A glass lifter's suction cup is a soft silicone pad, 300 mm across, that has to be screwed to a rigid plate. This is the stiff core inside the pad; the silicone is moulded round it. With eight cups per lifter, 1,600 are needed a year.

From the cup's centre:
- The rigid plate is 182 mm across and 9 mm thick. It has six 9 mm holes on a 79 mm radius, at 0, 45, 135, 180, 225 and 315°.
- The air port is at 62 mm, at 0°. It is 8 mm wide inside a rubber lining.
- A 6 mm dowel stands 5 mm out of the plate at 20 mm, at 180°.
- The glass bears on rubber rings out to 101 mm radius, which need firm backing.
- Each cup may have to carry 2.3 kN if half of them fail.
- The rubber must stay on even where its bond lets go.

The core is a flat disc of 6061-T6, which is light and won't rust under the rubber. At 208 mm across it backs the rings out to 101 mm.

It is 12 mm thick for the sake of its threads. Six M8 holes go right through, and a 20 mm screw through the 9 mm plate gets 11 mm of aluminium. Shared by six, 2.3 kN is only 380 N each.

Twelve 6 mm holes on a 98 mm radius let the silicone run through from face to face, so the pad is keyed on as well as bonded. The port is cut to 12 mm, which leaves 2 mm all round for the lining. A blind hole, 6.5 mm wide and 7 mm deep, takes the dowel, and the pad then fits only with port to port.

The outline is laser cut, the holes are drilled and tapped in a jig, and the disc is tumbled matt to give the primer a hold.

The part in FreeCAD (millimetres):

```python
"""Cup disc."""

import math
import FreeCAD as App
import Part
from FreeCAD import Vector

DOWN = Vector(0, 0, -1)


def sin(degrees):
    return math.sin(math.radians(degrees))


def cos(degrees):
    return math.cos(math.radians(degrees))


DISC_D = 208
DISC_T = 12
DISC_KEYS, DISC_KEY_D, DISC_PORT = [(98 * cos(a), 98 * sin(a)) for a in range(15, 360, 30)], 6, 12  # the rubber runs through these holes and lines the port
DOWEL_X = -20
DOWEL_HOLE = 6.5
DOWEL_DEEP = 7
CUP_SCREWS = [(79 * cos(a), 79 * sin(a)) for a in (-45, 0, 45, 135, 180, 225)]
PORT_X = 62


def drilled(blank, holes):
    """The blank with its holes: each is (mouth, direction, diameter, depth, tapped), and the diameter of its countersink if it has one."""
    piece = blank
    for mouth, way, d, depth, _, *sinks in holes:
        piece = piece.cut(Part.makeCylinder(d / 2, depth, mouth, way))
        for sink in sinks:
            piece = piece.cut(Part.makeCone(sink / 2, d / 2, (sink - d) / 2, mouth, way))
    return piece


DOWEL_SEAT = (Vector(DOWEL_X, 0, DISC_T), DOWN, DOWEL_HOLE, DOWEL_DEEP, False)

disc = Part.makeCylinder(DISC_D / 2, DISC_T)
holes = [Part.makeCylinder(8 / 2, DISC_T, Vector(x, y, 0)) for x, y in CUP_SCREWS]
holes += [Part.makeCylinder(DISC_KEY_D / 2, DISC_T, Vector(x, y, 0)) for x, y in DISC_KEYS]
holes.append(Part.makeCylinder(DISC_PORT / 2, DISC_T, Vector(PORT_X, 0, 0)))
disc = disc.cut(holes)

result = drilled(disc, [DOWEL_SEAT])
Part.show(result)
```
